The stage of a school microscope rides on a carrier in a dovetail guide. This loose strip fills the gap on one side, so that the play can be set to nothing. Heights are from the guide's lower end.
- Gap: 1.4 mm wide measured along the guide's floor, 3.5 mm deep, both flanks at 60 degrees to the floor, 72.5 mm long.
- Carrier: zinc, 60.5 mm long. It slides between 0 and 71 mm and works mostly at 10 to 70.5 mm.
- Arm: aluminium, with two M2 set screws that press parallel to the floor, 1.7 mm above it, at heights 15.5 and 64.5 mm.
- The strip must not creep along as the carrier moves.
- Someone leaning on the stage presses up to 200 N square on the flank, near the carrier's end.
- Greased, indoors. 20,000 a year.

The strip slides on zinc and is pushed by steel screw ends, so I choose brass, which runs well against zinc under grease. It is milled to a parallelogram with the guide's own 60 degree lean. Measured along the floor it is 1.3 mm wide, which leaves 0.1 mm to adjust, and it is 3.4 mm high in the 3.5 mm gap, so it stays below the guide's front face.

A length of 71 mm backs the carrier over practically its whole travel and still fits the 72.5 mm flank. A shorter strip would let the carrier run off its end.

Two 2.1 mm dimples, 0.8 mm deep at their points, take the screws. They carry the press of a leaning hand to the arm and stop the strip from creeping. They lie 7 and 56 mm from its upper end, so both screws push over the carrier at its working height. Half a millimetre of brass remains under each point.

The model, in CadQuery:

```python
"""Focus gib. z = 0 is its upper end and z runs down the guide; y is the height above the guide's floor."""

from math import radians, tan
import cadquery as cq

WAY_DEEP = 3.5
WAY_ANGLE = 60
LEAN = 1 / tan(radians(WAY_ANGLE))
GIB_T = 1.3
DIMPLE_DEEP = 0.8
FOCUS_GIB = dict(high=WAY_DEEP - 0.1, length=71, screws=[(1.7, 7), (1.7, 56)])


def drill(at, d, depth):
    """Depths run to the drill's point."""
    return (
        cq.Workplane("XY", origin=at)
        .polyline([(0.3, 0), (0.3, d / 2), (0.3 * d - depth, d / 2), (-depth, 0)])
        .close()
        .revolve(360, (0, 0, 0), (1, 0, 0))
    )


def gib_section(high):
    return [(0, 0), (GIB_T, 0), (GIB_T - high * LEAN, high), (-high * LEAN, high)]


def make_gib(high, length, screws):
    gib = cq.Workplane("XY").polyline(gib_section(high)).close().extrude(length)
    for y, z in screws:
        gib = gib.cut(drill((GIB_T - y * LEAN + 0.6, y, z), 2.1, DIMPLE_DEEP + 0.6))
    return gib


result = make_gib(**FOCUS_GIB)
```
